This part pushes the disposable tip off a pipette's cone, 7 mm down, and slides 8.5 mm down when the module is unlocked by hand. Heights are from the tip's collar, 6.8 mm across with a 5.2 mm mouth, which it may not touch at rest: the cone inside measures 5.45 mm at 3, 6.5 mm at 62, 8 mm at 69 and 8.6 mm at 78, where a 13.8 mm flange, 2 mm thick, is its upper stop; a 13.8 mm spring stands on that flange, and the ring that drives this part has an 18 mm groove from 88.5 to 90.05, over a 17.2 mm lip that must snap on, and pushes on a face from 16.4 mm outwards. The push reaches 90 N at worst, the part is autoclaved at 121 °C, and 20,000 are needed a year.

Medical polypropylene stands the autoclave and lets a snap ring pass. The sleeve is one long tube, moulded on a long core, whose bore widens from 5.8 to 6.9 mm up to height 61 and so gives the core its draft.

Its end stands 2 mm above the tip's collar and is 7.4 mm across outside. It bears on the collar between 5.8 and 6.8 mm, 9.9 mm², so 90 N gives 9 MPa. The thinnest section, near height 61, has about 15 mm² and 6 MPa.

Above that the tube opens like a trumpet to clear the cone, its flange and the spring. An inner step at 78 meets the flange from below and stops the sleeve on its way up.

A bead 17.9 mm across near the top snaps over the ring's lip, and the top edge takes the ring's push. The mould parts at this bead, away from the end that meets the tip.

The part in CadQuery (millimetres):

```python
"""Ejector sleeve. Heights here are measured from the tip's lower end, 57 mm below its collar."""

import cadquery as cq

TIP_L = 57
SLEEVE_GAP = 2
SLEEVE_END = TIP_L + SLEEVE_GAP
FLANGE_Z = 135
BEAD_Z = 145.5
BEAD_H = 1.5

top, neck = BEAD_Z + BEAD_H, (8.5, BEAD_Z - 0.5)
sleeve = (
    cq.Workplane("XZ")
    .moveTo(4.1, 118)
    .spline([(4.5, 121.5), (5.8, 126), (7.3, 131), (8.15, 137), neck],
            tangents=[(0.02, 1), (0.02, 1)], includeCurrent=True)
    .polyline([(8.95, BEAD_Z - 0.05), (8.95, BEAD_Z + 0.5), (8.5, top), (7.3, top), (7.05, FLANGE_Z), (5.95, FLANGE_Z),
               (5.9, 131), (3.7, 122), (3.45, 118), (2.9, SLEEVE_END), (3.7, SLEEVE_END)], includeCurrent=True)
    .close()
    .revolve(360, (0, 0), (0, 1))
)

result = sleeve
```
